In a rack switch, air flows rearward over the main board. Left of the chip's heat sink it would slip past unused. This part blocks some of that way and leaves one stream for the processor farther back.

Datum: switch's left side x = 0, board top z = 0.
- The heat sink's left side is at x 99. An opening about 30 mm wide must stay beside it.
- The chassis has a lip at the left, out to x 9.5, with its underside at z 23.2.
- The cover's underside is at z 24.2, but a rib across it, from y 128 to 137 behind the front panel, hangs down to z 23.0. The cover goes on last, from above, and must not press on the part.
- The board is free from y 110 to 135 behind the front panel; screw heads stand in front of that.
- Live circuits lie all round: the part must insulate and be rated V-0.
- Air at up to 60 °C, at most 100 Pa of pressure.
- 3,000 a year, with hardly any money for tools.

On a wall of 58 x 23.5 mm, 100 Pa pushes with only 0.14 N, so a folded film is enough: 0.5 mm polycarbonate, V-0 grade, which insulates as well. A steel-rule die cuts it and a hot fold shapes it. That tool costs little, unlike a mould.

The part is an angle, 58 mm long. Its foot, 12 mm wide, is stuck to the board and needs no holes there. Its wall rises 23.5 mm and ends 0.7 mm below the cover, so the cover never loads it and little air gets over. That holds only clear of the cover's rib, so the wall stands at y 117, about 11 mm in front of the rib, with the foot pointing rearward.

At that height the wall would meet the chassis lip, so it starts at x 10.5, 1 mm beside the lip. Ending at x 68.5, it leaves a stream 31 mm wide next to the heat sink. Some air also leaks past the left end, under the lip. I accept that, because a notched end would complicate fitting.

The model, in FreeCAD:

```python
"""Short baffle. x = 0 is the middle of its length, 39.5 mm from the switch's left side;
y = 0 is the wall's front face, 117 mm behind the front panel; z = 0 is the board's top."""

import math

import FreeCAD as App
import Part
from FreeCAD import Vector

H = 43
T = 1  # sheet
DECK = H - T
BOARD_Z, BOARD_T = 15.4, 2.4
BOARD_TOP = BOARD_Z + BOARD_T
FILM_T = 0.5
BAFFLE_FOOT = 12
BAFFLE_GAP = 0.7
SHORT_BAFFLE_L = 58  # left of the sink; the gap between the two aims air at the processor

length = SHORT_BAFFLE_L
room = DECK - BOARD_TOP
height = room - BAFFLE_GAP
r = 1  # inside bend radius
bend = r + FILM_T

x = -length / 2
outer_mid = bend - bend * math.sqrt(0.5)
inner_mid = bend - r * math.sqrt(0.5)

p1 = Vector(x, 0, height)
p2 = Vector(x, 0, bend)
p3 = Vector(x, bend, 0)
p4 = Vector(x, BAFFLE_FOOT, 0)
p5 = Vector(x, BAFFLE_FOOT, FILM_T)
p6 = Vector(x, bend, FILM_T)
p7 = Vector(x, FILM_T, bend)
p8 = Vector(x, FILM_T, height)

profile = Part.Wire([
    Part.LineSegment(p1, p2).toShape(),
    Part.Arc(p2, Vector(x, outer_mid, outer_mid), p3).toShape(),
    Part.LineSegment(p3, p4).toShape(),
    Part.LineSegment(p4, p5).toShape(),
    Part.LineSegment(p5, p6).toShape(),
    Part.Arc(p6, Vector(x, inner_mid, inner_mid), p7).toShape(),
    Part.LineSegment(p7, p8).toShape(),
    Part.LineSegment(p8, p1).toShape(),
])

result = Part.Face(profile).extrude(Vector(length, 0, 0))
Part.show(result)
```
